This handle tightens the screw that locks a dividing head's spindle against the cut, and the screw needs 5.5 Nm from a hand force of no more than 100 N. It enters a cross hole, threaded M10 right through the screw's round 15.9 mm head, and stands square to the screw's axis. Another control's head lies within its reach and ends 8 mm inboard of the handle's axis, so the handle has to swing past it; hands and parts are wet with oil and coolant, and 1,500 handles are needed a year.

5.5 Nm from 100 N takes a hand 55 mm from the screw's axis. The handle is 58 mm long from the surface of the head, so its end lies 66 mm out. A thumb or finger some 20 mm wide centres its push 10 mm from the end, at 56 mm, where 5.5 Nm takes 98 N. A handle 50 mm long would be too short: the push would lie 48 mm out and take 115 N, 15 N over the limit.

It is turned in one piece from free-cutting steel and blackened. The stud carries 9.5 mm of M10 thread and ends inside the head. Behind the thread, a neck of 8 mm diameter lets the thread run out, so that the 11.5 mm shoulder can pull up against the head.

The neck is the weakest section: 100 N x 50.5 mm / 50.3 mm³ = 100 MPa, which this steel carries.

The grip widens slightly, from 11.5 to 12 mm. Its radius of 6 mm at the thick end passes the neighbouring control with 2 mm to spare. The free end has a 1.5 mm chamfer for the hand.

CAD program (build123d, mm):

```python
"""Lock lever."""

from build123d import *

EDGE = 0.5
LEVER_STUD = 12
LEVER_RELIEF = 2.5
LEVER_NECK = 0.8
LEVER_EDGE = 1.5
LOCK_STUD = 10
LOCK_LEVER_L = 58


def section(*corners):
    """Half section about Z; a corner is (diameter, z) or (diameter, z, chamfer)."""
    with BuildSketch(Plane.XZ) as sketch:
        Polygon(*[(d / 2, z) for d, z, *_ in corners], align=None)
        for d, z, *size in corners:
            if any(size):
                chamfer(sketch.vertices().sort_by_distance((d / 2, z))[0], *size)
    return sketch.sketch


stud = LOCK_STUD
length = LOCK_LEVER_L

with BuildPart() as handle:
    neck = LEVER_NECK * stud
    revolve(section((0, -LEVER_STUD), (stud, -LEVER_STUD, EDGE), (stud, -LEVER_RELIEF), (neck, -LEVER_RELIEF), (neck, 0), (stud + 1.5, 0),
                    (stud + 2, length, LEVER_EDGE), (0, length)), Axis.Z)

result = handle.part
```
